- Closes the rear of a robot's 160 mm roll drum. Datum: roll axis (y sideways, z up) and the drum's rear face.
- A 55 mm tube turns on the axis, at up to 78 rpm, and ends 22 mm behind the face. A 55 × 68 × 8 mm lip seal is to run on it, 12 to 20 mm behind the face.
- A motor's body, 58 mm across, passes out of the drum at y −76, z 19.
- Five M4 threads at radius 74, at 46°, 106°, 226°, 286° and 346° from +y toward +z.
- Keeps dust and spatter off cables inside. No other load.
- 3,000 a year.

The shape is a thin dish with a seal collar, a notch for the motor and sunk screw seats. Milled from solid, most of the metal would be chips. At 3,000 a year a die pays, so I cast it in A380 with 2.5 mm walls and a thicker collar.

The dish is as wide as the drum. A collar on the axis rises to 20 mm and leaves 4 mm round the seal. Only that 68 mm seat is bored, because a seal needs better than a cast surface. The notch clears the motor by about 3 mm and has its own wall, but this doesn't close the drum: the gap round the motor, 3 mm at its sides and 13 mm in the notch's corners, lets dust and spatter in to the cables. Before the cover is made, a silicone sponge collar, which the model still lacks, must be added round the motor, 68 mm square with a 56 mm hole, from 10 mm behind the drum's rear face to 10 mm inside it. It is pushed in from behind once the cover's screws are tight: the notch is open outward, so the squeezed sponge presses on its inner side only, and would push a loose cover off the tube's axis. All walls have draft.

The screws sit in notches on 4 mm of metal. Their 4.5 mm holes leave play on purpose: the seal centres the cover on the tube before they are tightened, so its lip wears evenly.

The model, in CadQuery:

```python
"""Drum cover. x runs forward along the roll axis; the drum's rear face lies at x = 60, and the cover reaches back from it to x = 40."""

import math
import cadquery as cq

LEAD = 0.6
CLEAR = {3: 3.4, 4: 4.5, 5: 5.5, 6: 6.6, 8: 9, 10: 11, 16: 18}
DRAFT = math.tan(math.radians(2))


def polar(r, angle):
    return r * math.cos(math.radians(angle)), r * math.sin(math.radians(angle))


CAST_WALL = 2.5
DRUM_D = 160
DRUM_REAR = 60
ROLL_GEAR_MODULE, ROLL_GEAR_TEETH, ROLL_PINION_TEETH = 1.25, 91, 35
ROLL_MOTOR_ANGLE = 166
ROLL_MOTOR_AT = polar(ROLL_GEAR_MODULE * (ROLL_GEAR_TEETH + ROLL_PINION_TEETH) / 2, ROLL_MOTOR_ANGLE)
SCREW_RADIUS = 74
SCREW_ANGLES = [ROLL_MOTOR_ANGLE + a for a in (60, 120, 180, 240, 300)]
DRUM_COVER_SCREWS = [polar(SCREW_RADIUS, a) for a in SCREW_ANGLES]


def spun(profile):
    """Corners (x, radius) revolved about the roll axis."""
    return cq.Workplane("XY").polyline(profile).close().revolve(360, (0, 0, 0), (1, 0, 0))


def motor_pocket(wall):
    """The drafted clearance around the roll motor."""
    start, height = DRUM_REAR - 21, 22

    def outline(grow):
        return cq.Sketch().rect(72 + 2 * grow, 64 + 2 * grow).vertices().fillet(8 + grow)

    y, z = ROLL_MOTOR_AT
    return (
        cq.Workplane("YZ", origin=(start, y - 4, z))
        .placeSketch(
            outline(wall + 0.5),
            outline(wall + 0.5 - height * DRAFT).moved(cq.Location(cq.Vector(0, 0, height))),
        )
        .loft(ruled=True)
    )


def notch_outline(x, r):
    """Two arcs, of radius r at the screw and r + 1 outside the rim, joined by their tangents."""
    s = -1 / 20
    c = math.sqrt(1 - s * s)
    q = r + 1
    return (
        cq.Workplane("YZ", origin=(x, SCREW_RADIUS, 0))
        .moveTo(r * s, -r * c)
        .lineTo(20 + q * s, -q * c)
        .threePointArc((20 + q, 0), (20 + q * s, q * c))
        .lineTo(r * s, r * c)
        .threePointArc((-r, 0), (r * s, -r * c))
        .close()
        .val()
    )


def screw_notch(wall):
    start, end = DRUM_REAR - 21, DRUM_REAR + (1 if wall else -4)
    r = 4.6 + wall
    sections = [notch_outline(start, r), notch_outline(end, r - (end - start) * DRAFT)]
    return cq.Workplane(obj=cq.Solid.makeLoft(sections, True)).faces(">X").edges().fillet(0.5)


def drum_cover_form(wall=0):
    x, r = DRUM_REAR, DRUM_D / 2
    if wall:
        profile = [(x, 37.5), (x, r - wall), (x - 12 + wall, r - wall - 1), (x - 15 + wall, 38.5)]
    else:
        profile = [
            (x, 29), (x, r), (x - 12, r - 1), (x - 15, 39),
            (x - 20, 38), (x - 20, 32.5), (x - 13, 32), (x - 13, 29.6),
        ]
    # the rear rim is the second largest circle
    form = spun(profile).edges(cq.selectors.RadiusNthSelector(-2)).fillet(3 if wall else 5)
    form = form.cut(motor_pocket(wall))
    notch = screw_notch(wall)
    for angle in SCREW_ANGLES:
        form = form.cut(notch.rotate((0, 0, 0), (1, 0, 0), angle))
    return form


cover = drum_cover_form().cut(drum_cover_form(CAST_WALL))

# screws
screws = (
    cq.Workplane("YZ", origin=(DRUM_REAR - 5, 0, 0))
    .pushPoints(DRUM_COVER_SCREWS)
    .circle(CLEAR[4] / 2)
    .extrude(6)
)

# seal seat
seat_x, seat_r = DRUM_REAR - 20, 68 / 2
seal_seat = spun([
    (seat_x - 0.5, 0),
    (seat_x - 0.5, seat_r + LEAD + 0.5),
    (seat_x + LEAD, seat_r),
    (seat_x + 8, seat_r),
    (seat_x + 8, 0),
])

result = cover.cut(screws).cut(seal_seat)
```
